- Holds the stepper motor that drives a flat-lying toothed belt, and sets the belt's tension.
- Datum: the top of the beam's floor, under the pulley's axis. Outward is away from the belt.
- Motor: shaft down, 56.4 mm square, 0.69 kg, pilot 38.1 mm, four holes 47.14 mm square, shaft 8 x 21 mm.
- Pulley: 36 mm across; belt middle 28 mm up, hub top 41.5 mm up.
- Beam: two M5 threads 55 mm outward, 17 mm in front and behind. The floor ends 71 mm outward. A rear web 15 mm high stands 29 mm behind.
- A moving arm passes 33 mm in front.
- The belt pulls inward with up to 100 N. Its centre distance needs at least 2 mm of adjustment each way.
- Indoors, damp. 300 a year.

The motor must stand over its pulley while the fixing threads lie outward, which suits a Z of 3 mm stainless sheet, laser cut and bent twice.

The top plate's underside is 44 mm up, 2.5 mm over the pulley's hub. The motor then sits at 47 mm and its shaft reaches 15.5 mm into the pulley. Four M4 threads in the plate take the motor's screws from above.

The foot has two slots that let the bracket slide 2.5 mm either way for tension.

The front edge keeps 3 mm from the passing arm. At the riser and foot the rear edge is cut back, leaving 3 mm to the beam's web and a riser 56 mm wide. Belt pull bends it most at the foot: 100 N × 26.5 mm = 2,650 N mm. Beside the slots that acts on 45 × 3²/6 = 68 mm³, or 39 MPa.

The part in build123d (millimetres):

```python
"""Motor bracket, drawn in the machine's coordinates: the brief's datum lies at (275, 119, 49), outward is +X and the front is toward -Y."""

from build123d import *

PLATE = 3
CLEAR = {3: 3.4, 4: 4.5, 5: 5.5, 6: 6.6, 8: 9}
PAN_Z = 30
BLOCK_TOP = 16
BEAM_Y = (72, 151)
BEAM_Z = PAN_Z + BLOCK_TOP
BEAM_FLOOR = BEAM_Z + PLATE
DRIVE_Y = 119
PULLEY_X = 275
BELT_Z = 77
X_MOTOR_Z, BRACKET_X, BRACKET_W = BELT_Z + 19, (244, 312, 344), 60
BRACKET_SCREWS = [(330, DRIVE_Y - 17), (330, DRIVE_Y + 17)]
NEMA23 = (56.4, 56, 47.14, 38.1)


def grid(size, about=(0, 0)):
    return [(about[0] + i * size[0] / 2, about[1] + j * size[1] / 2) for i in (-1, 1) for j in (-1, 1)]


CUT = Mode.SUBTRACT


def across(axis, at):
    """The sketch plane square to an axis; its coordinates are the other two, in the order x, y, z."""
    return {"X": Plane.YZ.offset(at), "Y": Plane.XZ.offset(-at), "Z": Plane.XY.offset(at)}[axis]


def prism(sketch, axis, start, end):
    with BuildPart() as body:
        with BuildSketch(across(axis, start)):
            add(sketch)
        extrude(amount=(end - start) * (-1 if axis == "Y" else 1))
    return body.part


def outline(points):
    """A polygon; a point's third number is the radius of that corner."""
    with BuildSketch() as sketch:
        with BuildLine():
            Polyline(*[p[:2] for p in points], close=True)
        make_face()
        for p in points:
            if len(p) > 2:
                fillet(sketch.vertices().sort_by_distance((*p[:2], 0))[0], p[2])
    return sketch.sketch


def folded(axis, span, path, thickness, radius=None):
    """Sheet bent along an axis. The path is one of its faces, with sharp corners; the metal lies left of it."""
    radius = radius or thickness
    face = [Vector(*p) for p in path]
    ways = [(b - a).normalized() for a, b in zip(face, face[1:])]
    lefts = [Vector(-w.Y, w.X) for w in ways]
    near, far = [tuple(path[0])], [tuple(face[0] + lefts[0] * thickness)[:2]]
    for k in range(1, len(face) - 1):
        inward = ways[k - 1].cross(ways[k]).Z > 0
        mitre = (lefts[k - 1] + lefts[k]) * (thickness / (1 + lefts[k - 1].dot(lefts[k])))
        near.append((*path[k], radius + thickness * inward))
        far.append((*tuple(face[k] + mitre)[:2], radius + thickness * (not inward)))
    return prism(outline([*near, tuple(path[-1]), tuple(face[-1] + lefts[-1] * thickness)[:2], *far[::-1]]), axis, *sorted(span))


def block(x, y, z, mode=Mode.ADD):
    with Locations((sum(x) / 2, sum(y) / 2, sum(z) / 2)):
        Box(abs(x[1] - x[0]), abs(y[1] - y[0]), abs(z[1] - z[0]), mode=mode)


def pins(axis, span, spots, d, mode=Mode.ADD):
    with Locations(across(axis, sum(span) / 2)):
        with Locations(*spots):
            Cylinder(d / 2, abs(span[1] - span[0]), mode=mode)


def holes(axis, span, spots, d):
    pins(axis, span, spots, d, CUT)


top, under = (X_MOTOR_Z - PLATE, X_MOTOR_Z), X_MOTOR_Z - PLATE
with BuildPart() as bracket:
    add(folded("Y", (DRIVE_Y - BRACKET_W / 2, DRIVE_Y + BRACKET_W / 2 - 1), [(BRACKET_X[0], under), (BRACKET_X[1], under), (BRACKET_X[1], BEAM_FLOOR), (BRACKET_X[2], BEAM_FLOOR)], PLATE))
    block((BRACKET_X[1] - 2 * PLATE, BRACKET_X[2]), (BEAM_Y[1] - 2 * PLATE, BEAM_Y[1]), (BEAM_FLOOR, X_MOTOR_Z), CUT)  # clears the beam's rear web
    holes("Z", top, [(PULLEY_X, DRIVE_Y)], NEMA23[3] + 0.3)
    holes("Z", top, grid(NEMA23[2:3] * 2, (PULLEY_X, DRIVE_Y)), 4)
    with BuildSketch(Plane.XY.offset(BEAM_FLOOR)):  # slots that tension the belt
        with Locations(*BRACKET_SCREWS):
            SlotCenterToCenter(5, CLEAR[5])
    extrude(amount=PLATE, mode=CUT)

result = bracket.part
```
